This body guides two gripper jaws and holds their cranks. Datum: the head block's underside and the turning axis; depths go down, jaws run along y.

Each jaw has a 14 mm flange, 3.5 thick, its top at depth 6; below it a 9.2 mm neck, then a foot from 12.5 down. Inner ends travel from 5.5 to 0.5 off the axis; their upper edges are bevelled by 1.3 mm. A finger can put 30 N along the travel at depth 64. Cranks 5 mm thick swing on 2 mm pins at y = ±9.2, depth 2.8, with 82 N each; the pins go in from the rear and thread in by M2.5 heads. Before pinning, the cranks' lower ends must reach y = ±15.5 to let the rod end in. The block brings M2 screws at (±5, ±11.7) and 2.5 mm dowels at (5, ±17). Everything turns inside a 55 mm circle. Greased, dry lab, 1,500 a year.

The jaws slide here for the product's whole life, but the body also turns with the head and should be light. So I mill it from 6061-T6 and hard anodise it, 25 µm thick, instead of using steel. The pin, dowel and screw holes must be masked in the bath: coated, the 2.02 mm pin holes would shrink to 1.995 mm and refuse their 2 mm pins.

It is 46 long, 20 wide and 12 deep, and ends 0.5 mm above the jaws' feet. The length leaves an open jaw 17.5 mm of guide, but only 16.2 mm when a finger is pushed inward and the jaw's bevelled end bears on the roof. With 30 N on a finger, about 56 mm below the flange, each end of that guide then sees some 104 N. The lips under the flange are 2.5 mm thick for this. The T-slot has 0.07 mm of play before coating.

A slot 5.1 mm wide holds the cranks upright. It is 36 mm long, so it still takes the cranks at the ±15.5 mm that assembly needs. The pin holes start at the rear and end blind, 3 mm short of the front, with an M2.5 thread at the mouth. They support each pin on both sides of its crank.

The model, in CadQuery:

```python
"""Guide body. Its lower face is z = 0, 12 mm below the head block's underside; z points up, and the rear is toward -x.
GUIDE_Z and PIVOT_Z are heights above the jaws' lower faces, which lie 2 mm further down."""

import cadquery as cq

LEAD_IN = 0.3                                   # chamfer round the top face and the crank slot's mouth
PRESS = 0.02                                    # a dowel is this much tight in its reamed hole, and a pivot pin this much loose
GUIDE_L, GUIDE_W, GUIDE_H, GUIDE_R, GUIDE_Z = 46, 20, 12, 0.6, 2
JAW_W = 14
JAW_H = 8
JAW_FLANGE = 3.5
JAW_NECK = 9.2
NECK_GAP = 0.2
SLIDE_PLAY = 0.07                               # in the T-slot, of which hard anodising takes 0.025
HEAD_SCREWS = [(x, y) for x in (5, -5) for y in (11.7, -11.7)]
DOWELS = [(5, 17), (5, -17)]
DOWEL_D = 2.5
DOWEL_HOLE_H = 3.2
PIVOT_Y = 9.2
PIVOT_Z = 11.2
PIVOT_D = 2
PIVOT_L = 16.5
PIVOT_SCREW = 2.5
PIVOT_THREAD = 3.8
CRANK_SLOT = (5.1, 36)
GUIDE_ROOF = JAW_H - GUIDE_Z + SLIDE_PLAY / 2
PIVOT_HOLE_H = PIVOT_L + 0.5

guide = (
    cq.Workplane("XY")
    .box(GUIDE_W, GUIDE_L, GUIDE_H, centered=(True, True, False))
    .edges("|Z").fillet(GUIDE_R)
    .faces(">Z").workplane(origin=(0, 0, GUIDE_H))
    .slot2D(CRANK_SLOT[1], CRANK_SLOT[0], 90).cutThruAll()
    .faces(">Z").edges().chamfer(LEAD_IN)
)

flange_h = JAW_FLANGE + SLIDE_PLAY
t_slot = (                                      # the jaws' T-slot
    cq.Workplane("XZ")
    .moveTo(0, GUIDE_ROOF - flange_h / 2)
    .rect(JAW_W + SLIDE_PLAY, flange_h)
    .extrude(GUIDE_L, both=True)
    .moveTo(0, GUIDE_ROOF / 2)
    .rect(JAW_NECK + 2 * NECK_GAP, GUIDE_ROOF)
    .extrude(GUIDE_L, both=True)
)
guide = guide.cut(t_slot)

dowel_hole = DOWEL_D - PRESS
pivots = [(PIVOT_Y, 0), (-PIVOT_Y, 0)]          # the pins are screwed in from the rear
guide = (
    guide
    .faces(">Z").workplane(origin=(0, 0, GUIDE_H))
    .pushPoints(HEAD_SCREWS).hole(2, GUIDE_H - GUIDE_ROOF)
    .faces(">Z").workplane(origin=(0, 0, GUIDE_H))
    .pushPoints(DOWELS).cskHole(dowel_hole, dowel_hole + 2 * 0.2, 90, DOWEL_HOLE_H)
    .faces("<X").workplane(origin=(-GUIDE_W / 2, 0, PIVOT_Z - GUIDE_Z))
    .pushPoints(pivots).cboreHole(PIVOT_D + PRESS, PIVOT_SCREW, PIVOT_THREAD, PIVOT_HOLE_H)
)

result = guide
```
